A speed controller hangs under an aluminium plate, and its heat has to reach that plate. Design what fills the gap between them.

Take the plate's centre as datum. The gap is 2.5 mm. The controller's case is 58 mm long in x and 36 mm wide in y. Its two mounting ears touch the plate from x = ±27.5 mm outward, and openings in the plate begin at y = ±23 mm. The plate has a 16 mm hole in the middle. Four button heads, 7.6 mm across and 2.2 mm high, stand down from it at 18 mm radius on the diagonals.

Allow 10 W in a loaded hover. The rotor above shakes at 37 to 70 Hz. It must come apart cleanly for repair. 1,200 a year.

Both faces are rigid and their gap varies with tolerances, so the filler has to be soft. A filled silicone sheet conducts, damps and peels off again, where a paste would not hold in 2.5 mm.

The sheet is 3 mm thick. Closing the gap squeezes it by 0.5 mm, or 17 %, which keeps both faces in contact under vibration.

It measures 54 × 40 mm with rounded corners. The length leaves 0.5 mm to each ear, and the width covers the case with 2 mm over on each side. Four 8 mm holes clear the screw heads.

After the holes, about 1,540 mm² conducts. At 3 W/m K, 10 W across 2.5 mm costs 10 × 0.0025 / (3 × 0.00154) = 5 K, which is little.

A flat outline with round holes, 1,200 times a year, is work for a steel-rule die.

CAD program (CadQuery, mm):

```python
"""Thermal pad."""

import cadquery as cq

MOTOR_BOLTS_R = 18  # motor base: 4 x M4 on a 36 circle
THERMAL_PAD, THERMAL_PAD_T, THERMAL_PAD_HOLE = (54, 40, 3), 3, 8

length, width, corner_r = THERMAL_PAD

holes = (
    cq.Workplane("XY")
    .polarArray(MOTOR_BOLTS_R, 45, 360, 4)
    .circle(THERMAL_PAD_HOLE / 2)
    .extrude(THERMAL_PAD_T)
)

result = (
    cq.Workplane("XY")
    .box(length, width, THERMAL_PAD_T, centered=(True, True, False))
    .edges("|Z")
    .fillet(corner_r)
    .cut(holes)
)
```
